Children grip this piece between their fingers to pull the cord of a spinning top. The cord is twisted nylon, 1.5 mm thick, and ends in a hand-tied knot about 4.8 mm across and 3 mm long, which must be out of sight and reach and is secured with a drop of glue. A normal pull is 10 N, but a jammed cord may be jerked with 90 N, and the cord may leave at an angle. The maker turns wood and needs 20,000 a year.

A short beech cylinder, 21 mm across and 10 mm thick, gives two flat faces for finger and thumb. It is turned and parted from rod, its edges are rounded to 0.3 mm, and it is painted.

The cord runs across it through a stepped hole, drilled in a jig. From one side a 6 mm pocket goes 8 mm deep, which hides the knot and leaves 2 mm of wood at each face. It is kept free of paint, so that the glue holds. From there a 2.5 mm hole leads out on the other side: wide enough to thread the cord, too narrow for the knot. Its mouth is countersunk to 5 mm, so a slanting cord doesn't chafe on an edge.

At 90 N the knot presses on the ring between 4.8 and 2.5 mm, 13 mm², with about 7 MPa. This acts across the grain, so it should be tested.

The model, in OpenSCAD:

```openscad
// Toggle.

$fn = 96;

BREAK = 0.3; // rounding of the edges
TOGGLE_D = 21;
TOGGLE_T = 10;
TOGGLE_HOLE_D = 2.5; // passes the cord's sealed tip and stops the knot
TOGGLE_SINK_D = 5;
TOGGLE_SINK_L = TOGGLE_SINK_D / 2; // 90 degree countersink
POCKET_D = 6; // counterbore for a hand-tied knot, kept bare for its glue
POCKET_L = 8;
DRILL_POINT = 118; // the counterbore's floor
FLOOR_Y = POCKET_L - TOGGLE_D / 2;
eps = 0.01;

module body() {
    rotate_extrude()
        intersection() {
            offset(r = BREAK)
                square([TOGGLE_D - 2 * BREAK, TOGGLE_T - 2 * BREAK], center = true);
            translate([0, -TOGGLE_D / 2])
                square(TOGGLE_D);
        }
}

module cord_hole() {
    rotate([-90, 0, 0]) {
        cylinder(h = TOGGLE_D + 2 * eps, d = TOGGLE_HOLE_D, center = true);
        translate([0, 0, TOGGLE_D / 2 - TOGGLE_SINK_L])
            cylinder(h = TOGGLE_SINK_L + eps, r1 = 0, r2 = TOGGLE_SINK_D / 2 + eps);
    }
}

module pocket() {
    rotate([-90, 0, 0])
        rotate_extrude()
            polygon([
                [0, -TOGGLE_D / 2 - eps],
                [POCKET_D / 2, -TOGGLE_D / 2 - eps],
                [POCKET_D / 2, FLOOR_Y],
                [0, FLOOR_Y + POCKET_D / 2 / tan(DRILL_POINT / 2)]
            ]);
}

difference() {
    body();
    cord_hole();
    pocket();
}
```
